The battery and computer of a drone hang below its frame on one flat carrier, which is yours to design. Coordinates are from its centre, x across and y rearward.

Four posts, 10 mm square and tapped M3, stand on it at (±71, ±105) mm and carry it. A plastic battery tray, 131 x 220 mm, lies on top. Two 20 mm straps go round the battery and under the carrier, through slots in the tray of 11 x 34 mm at (±42.5, ±50). M3 screws from the tray pass down at (±60.5, ±62) into the computer box's lid, which bears on the underside. A cable tie passes at (60, -103).

Everything hung here comes to 2.2 kg, and a hard landing triples its weight to 65 N. Keep it light; it flies. The yearly number is 20.

Each post takes only 65/4 = 16 N, so stiffness and weight decide more than strength. A 2 mm sheet of 5052-H32 does it, laser cut and deburred, with no bends.

The outline is 152 x 220 mm, which brings the edges flush with the posts' outer faces and no further. Posts, lid screws and cable tie get 3.4 mm holes. The strap slots repeat those of the tray, so a strap drops straight through both.

Between these points the sheet does little, so three windows come out: 110 x 50 mm in the middle and 110 x 24 mm towards each end. They leave 8 mm bands beside the strap slots and 11 mm at the ends. The battery never sees the openings, since its tray covers them.

The model, in CadQuery:

```python
"""Tray base."""

import cadquery as cq

M3_CLEAR = 3.4
POSTS = [(sx * 71, sy * 105) for sx in (1, -1) for sy in (-1, 1)]
TRAY_BASE = (152, 220, 2)
TRAY = (131, 220, 3)
STRAP_X = 37
STRAP_Y = 50
STRAP_SLOT = (11, 34)
GUIDE = (10, 170, 3)
TRAY_SCREW = ((TRAY[0] - GUIDE[0]) / 2, 62)
TRAY_SCREWS = [(sx * TRAY_SCREW[0], sy * TRAY_SCREW[1]) for sx in (1, -1) for sy in (1, -1)]
TRAY_TIE_AT = (60, -103)


def tray_openings():
    return (
        cq.Workplane("XY")
        .rarray(2 * STRAP_X + STRAP_SLOT[0], 2 * STRAP_Y, 2, 2)
        .rect(*STRAP_SLOT)
        .extrude(TRAY_BASE[2])
        .edges("|Z")
        .fillet(1)
    )


# lightening windows
windows = (
    cq.Workplane("XY")
    .rect(110, 50)
    .extrude(TRAY_BASE[2])
    .rarray(1, 174, 1, 2)
    .rect(110, 24)
    .extrude(TRAY_BASE[2])
    .edges("|Z")
    .fillet(8)
)

base = (
    cq.Workplane("XY")
    .box(*TRAY_BASE, centered=(True, True, False))
    .edges("|Z")
    .fillet(1)
    .cut(tray_openings())
    .cut(windows)
    .faces(">Z")
    .workplane(origin=(0, 0, 0))
    .pushPoints([*POSTS, *TRAY_SCREWS, TRAY_TIE_AT])
    .hole(M3_CLEAR)
)

result = base
```
